Design the cover of a racing quadcopter: it shields the boards and carries camera and antenna. Sizes in mm from the centre of the frame plate's top face.

- Plate: 5 thick; front and rear edges of radius 30, centred 66.7 ahead and behind. Under the front edge is a rebate 1.2 deep, reaching 2.6 in. Two M2.5 threads enter the rear edge at mid-thickness, 26.5 degrees off the centre line.
- Camera: 20 wide, 21 high, lens 14 across; M2 side holes on a pivot 19.6 forward, 30.2 up. Tilt 25 to 45 degrees by hand.
- Boards: up to 38 wide; a capacitor reaches 24.6 up.
- Antenna: 3.6 stem, leaning back 45 degrees at the tail.
- Battery leads and a USB plug, 10.6 x 8.5, pass at the tail; motor leads at the sides.
- Battery: under the plate, its top 7 down. Its strap, 20 wide, loops over both side edges of the plate at mid-length, and lies 1.5 high there.
- Cooling air arrives at 35 degrees of forward lean.
- No more than four screws; 200 a year, for crashes outdoors.

Camera cheeks, antenna tube, vents and fixings in one shell would need a costly mould with several slides. At 200 a year I sinter it from PA12, which is tough and needs no supports; the powder falls out of the open underside. The walls are mostly 2 mm.

A hook 14 mm wide lies in the plate's front rebate, and two lugs 3 mm thick take the screws at the tail. With those out, the canopy tips up, slides 2.6 mm forward and lifts off.

Bosses inside the cheeks squeeze the camera, and so keep its tilt. The lens looks through a long window, whose ends stop it at 20 and 50 degrees. The vents are cut along the airflow at 35 degrees of lean.

The antenna tube has a 4 mm bore, and below it a 5.2 mm seat for a soft bush that grips the stem. A stepped arch at the tail passes the battery leads and, above them, the USB plug.

CAD program (build123d, mm):

```python
"""Canopy. The nose points to -y. The origin lies 7 mm below the centre of the plate's top face, which is at z = DECK."""

import functools
import math
from build123d import *

MOTOR_X, MOTOR_Y = 71, 81
PLATE_T = 5
SOLE = 2  # the bumpers' floor, on which the plate lies
DECK = SOLE + PLATE_T
ARM_ANGLE = 40
ARM_HALF, ARM_TAPER = 3.3, 0.022  # half the arm's width at the motor's axis, and its growth toward the root
CROTCH_R, FLANK_R = 30, 28
WAIST_X, WAIST_Y, WAIST_R = 17.5, 15.5, 3
BULGE_X, BULGE_Y, BULGE_R = 20.5, 12, 4
LOBE_APEX, LOBE_R = 26.3, 3.3  # where a lobe's flanks would meet, and its tip
LOBE_VALLEY, VALLEY_R = 5.25, 6.4
HEEL = (17.4, 2.2)  # corner of the two lobes beside the arm
NECK, NECK_R = 14.5, (5, 8)  # where the arm leaves the pad
STACK_Y = 18.2
STACK_PITCH = 20
REBATE_DEPTH = 1.2
TAIL_SCREW_ANGLE = 26.5
STRAP_T = 1.5
WALL = 2
POD = [(0, 23.4, -39, 42.5, 4.2, 5), (7, 23.3, -39, 42.5, 4.2, 5), (14, 22.9, -38.5, 41.4, 4.2, 4.6), (23, 22, -37, 36.5, 4.2, 3.9), (31, 21.2, -35, 26, 4, 3.2),
       (38, 20.3, -31, 15, 3.6, 2.9), (45, 18.4, -25, 5, 3.2, 2.8), (50, 15.5, -20, -2.5, 2.8, 2.7), (52.5, 10, -16, -7.5, 2.4, 2.4)]
HEAD = [(-6, 12.6, -41, 22, 15, 2.2), (0, 12.6, -41, 23, 15, 2.2), (6, 12.3, -41, 24, 13, 2.2), (13, 7.6, -40.8, 27, 7.5, 2.2), (20, 7.2, -40.4, 29, 6, 2.2),
        (27, 9.8, -39.8, 28, 5.5, 2.2), (33, 11.9, -38.8, 24.5, 5.5, 2.2), (39, 13, -37, 17.5, 5, 2.3), (46, 13.3, -34, 7.5, 4, 2.4), (52, 12.7, -30.3, -1.3, 3.2, 2.5),
        (56.5, 10.8, -26, -8, 2.6, 2.4), (59, 7.2, -22.3, -12.8, 2.3, 2.3), (60.1, 1.5, -18.4, -16.6, 2, 2)]
CRUISE = 35  # the vents face the air at this forward lean, and are drawn as seen along the airflow
LOWER_VENT_X, LOWER_VENT_ARCH, LOWER_VENT_REACH = (6.4, 20), [(19.4, 8.8, 4.2), (6.4, 2, 6)], (27, 48)
SILL_Z, SILL_R = 11, 3.8
UPPER_VENT, UPPER_VENT_R, UPPER_VENT_REACH = [(9, 17.8), (26, 2.8), (26, 45), (9, 45)], 2.5, 35
RIM_R, CHEEK_X = 1, 13.6
DIMPLE_X, DIMPLE_R, DIMPLE_PATH = 1.3, 1.6, [(-40, 33), (-39.3, 36.5)]  # two shallow flutes under the window
FLANK_Y, FLANK_Z = (-24, -11), 1.5  # skirts beside the plate
SKIRT_W, SKIRT_Z, SKIRT_PLAY = 23.4, 0.5, 0.4
HOOK, HOOK_W, HOOK_PLAY = 2, 14, (0.2, 0.6)  # lies in the plate's rebate; its play at root and tip
TAIL_ARCHES = [(20.6, 17.3), (13, 25)]  # width and top: over the battery leads' tie, and for a USB plug of 10.6 x 8.5
FOOT_Y, FOOT_TOP = 37.2, 14  # two feet beside the arch stand on the plate
LUG_W, LUG_T, LUG_Z, LUG_HOLE = 6.4, 3, (1.5, 12), 2.9  # from each foot a lug reaches down behind the plate's edge, and is screwed to it
NOTCH_X, NOTCH_H = 14.4, 2  # the front motors' leads pass under the canopy's edge
SIDE_X, SIDE_STEP = 16.4, [(13, DECK + STRAP_T + 0.5), (19.5, 14.2)]  # the flanks rise over the strap, and again over the rear leads, where the cooling air leaves
ANTENNA_TIP, ANTENNA_LEAN = (0, 36.4, 46), 45  # the mouth of the canopy's tube
MAST = [(3.1, 0), (3.4, 6), (3.9, 13), (4.9, 17.5), (8, 21)]  # radius, and distance below the mouth
STEM_D = 3.6
MAST_BORE = STEM_D + 0.4
BUSH_SEAT = 5.2
BUSH_FROM = 14
PIVOT, TILT, TILT_RANGE = (0, -19.6, 37.2), 45, (20, 50)
CAMERA, CAMERA_CORNER, CAMERA_FACE, CAMERA_BACK = (20, 21), 2.5, 6, 8  # the 20 mm micro camera mount
LENS_D = 14
LENS_TO = 19
CHEEK_OUT = 13.3
WINDOW_W, WINDOW_CORNER = 14.8, 6
UP = (Align.CENTER, Align.CENTER, Align.MIN)
DOWN = (Align.CENTER, Align.CENTER, Align.MAX)


def polar(r, angle):
    return r * math.cos(math.radians(angle)), r * math.sin(math.radians(angle))


def outline(corners):
    """A face through corners (x, y, radius)."""
    points = [Vector(x, y) for x, y, _ in corners]
    arcs = []
    for k, (p, (_, _, r)) in enumerate(zip(points, corners)):
        a, b = (points[k - 1] - p).normalized(), (points[(k + 1) % len(points)] - p).normalized()
        half = math.radians(a.get_angle(b)) / 2
        arcs.append((p + a * (r / math.tan(half)), p + (a + b).normalized() * (r / math.sin(half) - r), p + b * (r / math.tan(half))))
    edges = []
    for k, arc in enumerate(arcs):
        edges += [Edge.make_three_point_arc(*arc), Edge.make_line(arc[2], arcs[(k + 1) % len(arcs)][0])]
    face = Face(Wire(edges))
    return face if face.normal_at().Z > 0 else -face


def turned(profile, mode=Mode.ADD):
    """Revolves a profile of (radius, height) about z."""
    with BuildSketch(Plane.XZ, mode=Mode.PRIVATE) as section:
        Polygon(*profile, align=None)
    revolve(section.sketch, Axis.Z, mode=mode)


def arm_edge(along, side):
    """A point on the rear left arm's edge, from the motor's axis; side 1 faces the tail, -1 the flank."""
    (x, y), (u, v) = polar(-along, ARM_ANGLE), polar(side * (ARM_HALF + ARM_TAPER * along), ARM_ANGLE + 90)
    return x + u, y + v


def arm_edge_at(x, side):
    (x0, y0), (x1, y1) = arm_edge(0, side), arm_edge(1, side)
    return x, MOTOR_Y + y0 + (x - MOTOR_X - x0) * (y1 - y0) / (x1 - x0)


PAD = [(*arm_edge(NECK, -1), NECK_R[1]), (HEEL[1], -HEEL[0], LOBE_R), (LOBE_VALLEY, -LOBE_VALLEY, VALLEY_R), (LOBE_APEX, 0, LOBE_R), (LOBE_VALLEY, LOBE_VALLEY, VALLEY_R),
       (0, LOBE_APEX, LOBE_R), (-LOBE_VALLEY, LOBE_VALLEY, VALLEY_R), (-HEEL[0], HEEL[1], LOBE_R), (*arm_edge(NECK, 1), NECK_R[0])]
CROTCH_Y = arm_edge_at(0, 1)[1]
CROTCH_CENTRE = CROTCH_Y + CROTCH_R / math.cos(math.radians(ARM_ANGLE) - math.atan(ARM_TAPER))  # of the plate's front and rear edges
STACK_HOLES = [(sx * STACK_PITCH / 2, y + sy * STACK_PITCH / 2) for y in (-STACK_Y, STACK_Y) for sy in (-1, 1) for sx in (-1, 1)]


def tail_plane(side, z):
    """On the plate's rear edge at a canopy screw, facing out."""
    out = Vector(*polar(1, 90 + side * TAIL_SCREW_ANGLE))
    return Plane(Vector(0, CROTCH_CENTRE, z) - out * CROTCH_R, x_dir=(0, 0, 1), z_dir=out)


@functools.cache
def plate_outline():
    quarter = [(BULGE_X, BULGE_Y, BULGE_R), (WAIST_X, WAIST_Y, WAIST_R), (*arm_edge_at(WAIST_X, -1), FLANK_R), *[(MOTOR_X + x, MOTOR_Y + y, r) for x, y, r in PAD]]
    half = [*quarter, (0, CROTCH_Y, CROTCH_R), *[(-x, y, r) for x, y, r in reversed(quarter)]]
    return outline(half + [(-x, -y, r) for x, y, r in half])


def eased(rows, count=30):
    """Rows at even steps, on curves that pass through the given ones and never overshoot them."""
    steps = [math.dist(a[:4], b[:4]) for a, b in zip(rows, rows[1:])]
    rates = [[(v - u) / h for u, v in zip(a, b)] for a, b, h in zip(rows, rows[1:], steps)]
    slopes = [rates[0], *([2 * p * q / (p + q) if p * q > 0 else 0 for p, q in zip(a, b)] for a, b in zip(rates, rates[1:])), rates[-1]]
    out = []
    for i in range(count):
        s, k = i * sum(steps) / (count - 1), 0
        while k < len(steps) - 1 and s > steps[k]:
            s, k = s - steps[k], k + 1
        t, h = s / steps[k], steps[k]
        out.append([(1 + 2 * t) * (1 - t) ** 2 * a + t * (1 - t) ** 2 * h * p + t * t * (3 - 2 * t) * b + t * t * (t - 1) * h * q
                    for a, b, p, q in zip(rows[k], rows[k + 1], slopes[k], slopes[k + 1])])
    return out


def level(z, half, front, back, n_front, n_back, count=32):
    """One horizontal section of a hull."""
    points = []
    for k in range(count):
        v, u = polar(1, 360 * k / count)
        n = (n_back + n_front) / 2 + (n_back - n_front) / 2 * v
        r = (abs(u) ** n + abs(v) ** n) ** (-1 / n)
        points.append(Vector(half * r * u, (front + back) / 2 + (back - front) / 2 * r * v, z))
    return Wire([Edge.make_spline(points, periodic=True, parameters=list(range(count + 1)))])


def hull(rows):
    return Solid.make_loft([level(*row) for row in eased(rows)])


def room(rows):
    """The rows of the room inside a hull: sloping walls are set in further, and the crown is lowered."""
    out = []
    for k, row in enumerate(rows[:-1]):
        a, b = rows[max(k - 1, 0)], rows[k + 1]
        inset = [WALL * min(math.hypot(1, (b[i] - a[i]) / (b[0] - a[0])), 1.8) for i in (1, 2, 3)]
        out.append((min(row[0], rows[-1][0] - WALL - 0.2), row[1] - inset[0], row[2] + inset[1], row[3] - inset[2], *row[4:]))
    return out


def lens_plane(tilt):
    return Plane(PIVOT, x_dir=(1, 0, 0), z_dir=(0, *polar(1, 180 - tilt)))


AIRFLOW = Plane((0, 0, 0), x_dir=(1, 0, 0), z_dir=(0, *polar(1, 180 - CRUISE)))
ANTENNA = Plane(ANTENNA_TIP, x_dir=(1, 0, 0), z_dir=(0, *polar(1, 90 - ANTENNA_LEAN)))


def rims(builder):
    """The edges that the last cut left on a hull's skin."""
    skin = builder.faces().sort_by(SortBy.AREA)[-1]
    return [edge for edge in builder.edges(Select.NEW) if edge.geom_type == GeomType.BSPLINE and edge in skin.edges()]


with BuildPart() as scoop:
    with BuildSketch(AIRFLOW.offset(UPPER_VENT_REACH)):
        Polygon(*UPPER_VENT, align=None)
    extrude(amount=40)
    fillet(scoop.edges().sort_by(Axis.Z)[0], UPPER_VENT_R)
with BuildPart() as intake:
    for reach in LOWER_VENT_REACH:
        sill = (SILL_Z - reach * AIRFLOW.z_dir.Z) / AIRFLOW.y_dir.Z
        with BuildSketch(AIRFLOW.offset(reach)):
            add(outline([*[(x, sill, SILL_R) for x in LOWER_VENT_X], *LOWER_VENT_ARCH]))
    loft(ruled=True)
with BuildPart() as pod:
    add(hull(POD))
    add(intake.part, mode=Mode.SUBTRACT)
    fillet(rims(pod), RIM_R)
    add(scoop.part, mode=Mode.SUBTRACT)
    fillet([e for e in rims(pod) if e.center().X > UPPER_VENT[0][0] + 1], RIM_R)
    split(bisect_by=Plane.YZ)
    mirror(about=Plane.YZ)
with BuildPart() as bay:  # the room for the boards, into which the camera's cheeks hang
    add(hull(room(POD)))
    with BuildSketch(Plane.YZ):
        add(outline([(PIVOT[1] - 20, PIVOT[2] + 2, 1), (PIVOT[1] + 1, PIVOT[2] - 7, 5), (PIVOT[1] + 16, PIVOT[2] + 15, 1), (PIVOT[1] - 20, PIVOT[2] + 15, 1)]))
    extrude(amount=CHEEK_X, both=True, mode=Mode.SUBTRACT)
    Box(SKIRT_W + 1, 100, 2 * DECK, mode=Mode.SUBTRACT)
    with Locations((0, FOOT_Y, 0)):
        Box(2 * SIDE_X + 1, 10, 2 * FOOT_TOP, align=(Align.CENTER, Align.MIN, Align.CENTER), mode=Mode.SUBTRACT)
with BuildPart() as mast:
    with BuildSketch(Plane.XZ):
        with BuildLine():
            Spline(*[(r, -down) for r, down in MAST])
            Polyline((MAST[-1][0], -MAST[-1][1]), (0, -MAST[-1][1] - 4), (0, 0), (MAST[0][0], 0))
        make_face()
    revolve(axis=Axis.Z)
    fillet(mast.edges().group_by(Axis.Z)[-1].filter_by(GeomType.CIRCLE), RIM_R)
with BuildPart() as hook:  # curved like the plate's front edge
    tip, (high, low) = CROTCH_R + HOOK, [SOLE + REBATE_DEPTH - play for play in HOOK_PLAY]
    turned([(CROTCH_R - WALL, SKIRT_Z), (tip - 0.6, SKIRT_Z), (tip, SKIRT_Z + 0.6), (tip, low), (CROTCH_R, high), (CROTCH_R - WALL, high)])
    Box(HOOK_W, 2 * tip, 2 * DECK, align=(Align.CENTER, Align.MIN, Align.CENTER), mode=Mode.INTERSECT)
with BuildPart() as skirt:  # the nose reaches down between the arms, and hooks under the plate
    with Locations((0, -CROTCH_CENTRE, SKIRT_Z)):
        Cylinder(CROTCH_R - SKIRT_PLAY, DECK, align=UP)
    Box(SKIRT_W, 2 * CROTCH_CENTRE, 3 * DECK, mode=Mode.INTERSECT)
    with Locations((0, -CROTCH_CENTRE)):
        add(hook.part)
with BuildPart() as below:  # all that is cut away under the plate's top face
    Box(60, 100, 2 * DECK)
    add(skirt.part, mode=Mode.SUBTRACT)
    with BuildSketch(Plane.YZ):
        add(outline([(FLANK_Y[0], DECK + 3, 1), (FLANK_Y[0] + 3, FLANK_Z, 4), (FLANK_Y[1], FLANK_Z, 2), (FLANK_Y[1], DECK + 3, 1)]))
    flank = extrude(amount=10, mode=Mode.PRIVATE)
    with Locations((BULGE_X, 0, 0), (-BULGE_X - 10, 0, 0)):
        add(flank, mode=Mode.SUBTRACT)
    with BuildSketch(Plane.YZ):
        add(outline([(FLANK_Y[1], SOLE, 1), (50, SOLE, 1), (50, SIDE_STEP[1][1], 1), (*SIDE_STEP[1], 4), (*SIDE_STEP[0], 4), (FLANK_Y[1], SIDE_STEP[0][1], 1)]))
    step_up = extrude(amount=10, mode=Mode.PRIVATE)
    with Locations((SIDE_X, 0, 0), (-SIDE_X - 10, 0, 0)):
        add(step_up)
with BuildPart() as lugs:
    with Locations(*[tail_plane(side, LUG_Z[0]).offset(LUG_T) for side in (-1, 1)]):
        Box(LUG_Z[1] - LUG_Z[0], LUG_W, LUG_T + 1, align=(Align.MIN, Align.CENTER, Align.MAX))
    extrude(plate_outline(), amount=DECK, mode=Mode.SUBTRACT)
    with Locations(*[tail_plane(side, SOLE + PLATE_T / 2) for side in (-1, 1)]):
        Cylinder(LUG_HOLE / 2, 3 * LUG_T, mode=Mode.SUBTRACT)
with BuildPart() as dimple:
    a, b = [Vector(0, *at) for at in DIMPLE_PATH]
    with BuildSketch(Plane((a + b) / 2, x_dir=b - a, z_dir=(b - a).cross(Vector(0, 1, 0)))):
        SlotCenterToCenter((b - a).length, 2 * DIMPLE_R)
        split(bisect_by=Plane.XZ, keep=Keep.BOTTOM)
    revolve(axis=Axis(a, b - a))
with BuildPart() as window:  # the lens sweeps it, and its ends are the camera's stops
    for tilt in TILT_RANGE:
        with BuildSketch(lens_plane(tilt)):
            RectangleRounded(WINDOW_W, LENS_D, WINDOW_CORNER)
        extrude(amount=LENS_TO + 10)
    with BuildSketch(Plane.YZ):
        ends = [lens_plane(tilt).from_local_coords((0, way * (LENS_D / 2 - WINDOW_CORNER), reach)) for tilt, way, reach in
                ((TILT_RANGE[0], -1, 0), (TILT_RANGE[0], -1, LENS_TO + 10), (TILT_RANGE[1], 1, LENS_TO + 10), (TILT_RANGE[1], 1, 0))]
        Polygon(*[(p.Y, p.Z) for p in ends], align=None)
    extrude(amount=WINDOW_W / 2, both=True)
with BuildPart() as head:
    add(hull(HEAD))
    add(window.part, mode=Mode.SUBTRACT)
    fillet(head.faces().sort_by(SortBy.AREA)[-1].inner_wires().edges(), RIM_R)
    with GridLocations(2 * DIMPLE_X, 0, 2, 1):
        add(dimple.part, mode=Mode.SUBTRACT)
with BuildPart() as canopy:
    add(pod.part)
    add(head.part)
    add(mast.part.moved(ANTENNA.location))
    add(bay.part, mode=Mode.SUBTRACT)
    add(hull(room(HEAD[4:])), mode=Mode.SUBTRACT)
    add(below.part, mode=Mode.SUBTRACT)
    with Locations(ANTENNA):
        Cylinder(MAST_BORE / 2, BUSH_FROM, align=DOWN, mode=Mode.SUBTRACT)
    with Locations(ANTENNA.offset(-BUSH_FROM)):
        Cylinder(BUSH_SEAT / 2, 12, align=DOWN, mode=Mode.SUBTRACT)
    # room for the camera's body, and its pivots
    for tilt, back in ((TILT, 3 * CAMERA_BACK), (TILT_RANGE[1] + 1, CAMERA_BACK)):
        with BuildSketch(lens_plane(tilt).offset(CAMERA_FACE + 0.2)):
            RectangleRounded(CAMERA[0] + 0.5, CAMERA[1] + 0.5, CAMERA_CORNER)
        extrude(amount=-CAMERA_FACE - back - 0.4, mode=Mode.SUBTRACT)
    for side in (-1, 1):
        cheek = Plane(PIVOT, z_dir=(side, 0, 0))
        with BuildSketch(cheek.offset(CAMERA[0] / 2)):
            Circle(3.5)
        extrude(amount=CHEEK_OUT - CAMERA[0] / 2)
        with Locations(cheek.offset(CHEEK_OUT)):
            Cylinder(3, 2, align=UP, mode=Mode.SUBTRACT)
            Cylinder(1.2, 4, align=DOWN, mode=Mode.SUBTRACT)
    # ways for the leads
    with BuildSketch(Plane.XZ.offset(-STACK_HOLES[-1][1])):
        for wide, top in TAIL_ARCHES:
            RectangleRounded(wide, 2 * top, 2)
    extrude(amount=-20, mode=Mode.SUBTRACT)
    with BuildSketch(Plane.XZ.offset(1.5 - FLANK_Y[0])):
        with Locations((0, DECK)), GridLocations(2 * NOTCH_X + 12, 0, 2, 1):
            RectangleRounded(12, 2 * NOTCH_H, 1)
    extrude(amount=22, mode=Mode.SUBTRACT)
    add(lugs.part)

result = canopy.part
```
